A slip ring sits deep in a hollow steering shaft of a rover and turns with it. Its inner rotor must stand still, held from the fixed base plate, and its lead must not touch the turning bore. Datum: the base plate's top is z = 0, on the shaft's axis.

- Shaft: 10 mm bore, top at z = 35, turning ±90°.
- Rotor: 7 mm in diameter with flats 5 mm apart, from z = −3 to 3. It drags with about 0.02 N m and tolerates no side load.
- Lead: 5 mm, coming in from above with a bend.
- Base plate: M4 threads at x = ±38, y = 44.
- A worm wheel of 91 mm turns with the shaft, from z = 21 to 31.
- A screw boss of the cover fills x = −50 to −36 from y = 48.5 on, up to z = 11.
- 12 a year, in a closed, greased housing.

The only way to the rotor is down the shaft's bore, past a turning wheel. That asks for a thin tube, two arms over the wheel and two posts outside it, all in one piece. Sintered PA12 makes this shape without tools, and the load is tiny.

The tube is 8.5 mm outside, 0.75 mm clear of the bore, and 6 mm inside for the lead. Its mouth is flared to 9 mm for the bend. At the foot a slot of 5.5 mm makes a fork over the rotor's flats. The half millimetre of play keeps side load off the rotor, and each prong takes only about 4.6 N, as the edges of the flats bear 4.3 mm apart.

The arms are 3 mm thick. They pass 1 mm above the shaft and 5 mm above the worm wheel. The posts are 7.5 mm thick around 4.5 mm holes for long M4 screws. That leaves 0.75 mm to the cover's boss, so they can't be much thicker.

The part in build123d (millimetres):

```python
"""Slip ring stay. Its tube hangs free in the steering shaft, shields the standing lead, and ends in a fork on the rotor's flats.
Heights are the rover's: the base plate's top is at z = 423."""

from build123d import *

ADD = Mode.ADD
CUT = Mode.SUBTRACT
CENTRE = [(0, 0)]


def grid(xs, ys):
    return [(x, y) for x in xs for y in ys]


def moved(points, x, y):
    return [(a + x, b + y) for a, b in points]


def mirrored(half):
    return half + [(-p[0], *p[1:]) for p in reversed(half)]


CLEAR = {3: 3.4, 4: 4.5, 5: 5.5, 6: 6.6}
BASE_TOP = 423
WORM_Y = 53
BLOCK_BOLTS = grid([38], (-9, 9))
CAPSULE_TO = 420
CAPSULE_FLATS = 5
CAPSULE_ROTOR_TOP = CAPSULE_TO + 6
RING_STAY_D, RING_STAY_BORE, RING_STAY_W, RING_STAY_T, RING_STAY_TOP, RING_STAY_PLAY = 8.5, 6, 7.5, 3, 462, 0.5
RING_STAY_BOLTS = mirrored(moved(BLOCK_BOLTS[:1], 0, WORM_Y))
WAYS = {"X": Vector(1, 0, 0), "Y": Vector(0, 1, 0), "Z": Vector(0, 0, 1)}


def plane(axis, at):
    return {"X": Plane.YZ.offset(at), "Y": Plane.XZ.offset(-at), "Z": Plane.XY.offset(at)}[axis]


def spot(way, at, point=(0, 0)):
    """A place whose z points along way ("+X", "-Z", ...)."""
    on = plane(way[1], at)
    return Location(Plane(on.from_local_coords(point), on.x_dir, WAYS[way[1]] * int(way[0] + "1")))


def outline(points, on=Plane.XY, corner=fillet):
    """A polygon; a third number rounds or chamfers that corner."""
    with BuildSketch(on) as sketch:
        with BuildLine():
            Polyline(*[p[:2] for p in points], close=True)
        make_face()
        for p in points:
            if len(p) > 2:
                corner(sketch.vertices().sort_by_distance((*p[:2], 0))[0], p[2])
    return sketch.sketch


def prism(points, start, end, axis="Z", mode=ADD):
    extrude(outline(points, plane(axis, min(start, end))), abs(end - start), dir=WAYS[axis], mode=mode)


def boss(d, start, end, at=CENTRE, axis="Z", mode=ADD):
    with BuildSketch(plane(axis, min(start, end))) as sketch:
        with Locations(*at):
            Circle(d / 2)
    extrude(sketch.sketch, abs(end - start), dir=WAYS[axis], mode=mode)


def bore(d, start, end, at=CENTRE, axis="Z"):
    boss(d, start, end, at, axis, CUT)


def cone(d, depth, way, face, at=CENTRE):
    with Locations(*[spot(way, face, p) for p in at]):
        Cone(d / 2 - depth, d / 2, depth, align=(Align.CENTER, Align.CENTER, Align.MAX), mode=CUT)


foot, fork = CAPSULE_TO + RING_STAY_PLAY, (CAPSULE_FLATS + RING_STAY_PLAY) / 2
with BuildPart() as stay:
    boss(RING_STAY_D, foot, RING_STAY_TOP)
    boss(2 * RING_STAY_W, RING_STAY_TOP - RING_STAY_T, RING_STAY_TOP)
    with BuildSketch(plane("Z", RING_STAY_TOP)):
        for x, y in RING_STAY_BOLTS:
            SlotCenterPoint((x / 2, y / 2), (x, y), RING_STAY_W)
    extrude(amount=-RING_STAY_T)
    boss(RING_STAY_W, BASE_TOP, RING_STAY_TOP - RING_STAY_T, RING_STAY_BOLTS)
    bore(CLEAR[4], BASE_TOP, RING_STAY_TOP, RING_STAY_BOLTS)
    bore(RING_STAY_BORE, foot, RING_STAY_TOP)
    cone(RING_STAY_BORE + 3, 1.6, "+Z", RING_STAY_TOP)
    prism(mirrored([(fork + 0.5, foot), (fork, foot + 1), (fork, CAPSULE_ROTOR_TOP + RING_STAY_PLAY)]), -RING_STAY_D, RING_STAY_D, "Y", CUT)

result = stay.part
```
